Please design the pressure body of an inline gas purifier; we need 1,000 a year. Panel clamps grip its outside, which must be 101.6 mm. Two end closures are welded to its end faces, 432 mm apart, and their locating rims will be turned to your bore with 0.1 mm of play.

Inside, a perforated plate is welded in with its lower face 56 mm from the outlet end, and a mesh disc, cut to suit your bore, is welded in on top of it. Near the other end, a mesh disc with 0.15 mm of play per side must slide as the media settle. A spring ring, 100.5 mm across when free, holds itself in the plain bore by friction. It must be closed by 2.5 to 3.5 mm.

Design pressure is 15 bar gauge, proof 22.5 bar, and full vacuum also occurs. The body sees 370 °C at activation and again at each regeneration, and the bore touches ultra-clean dry gas.

The ring sets the bore between 97 and 98 mm. I choose 97.6 mm, which closes the ring by 2.9 mm and leaves a 2 mm wall inside the fixed 101.6 mm. Hoop stress is 1.5 × 97.6 / (2 × 2) = 37 MPa at 15 bar and 55 MPa at proof, low for 316L.

The part is a plain tube, 432 mm long. I saw it from stock with a 2.5 mm wall and hone away about 0.5 mm per side. Tube as delivered is not round enough for a disc with 0.15 mm of play, and the ring needs an even wall to grip. There is no groove for the ring, since it would cut deep into 2 mm.

Both ends are faced square and left sharp, so that they close up for a butt weld without filler. Electropolishing then leaves a smooth surface that holds little moisture.

The model, in OpenSCAD:

```openscad
// Shell.

$fn = 192;

body_d = 101.6;
body_l = 442;  // over both end closures, once welded on
wall = 2;  // as honed
bore = body_d - 2 * wall;
rim = 5;  // from each closure's outer face to the weld seam, where this tube ends
shell_l = body_l - 2 * rim;
eps = 0.01;

difference() {
    cylinder(d = body_d, h = shell_l);
    translate([0, 0, -eps])
        cylinder(d = bore, h = shell_l + 2 * eps);
}
```
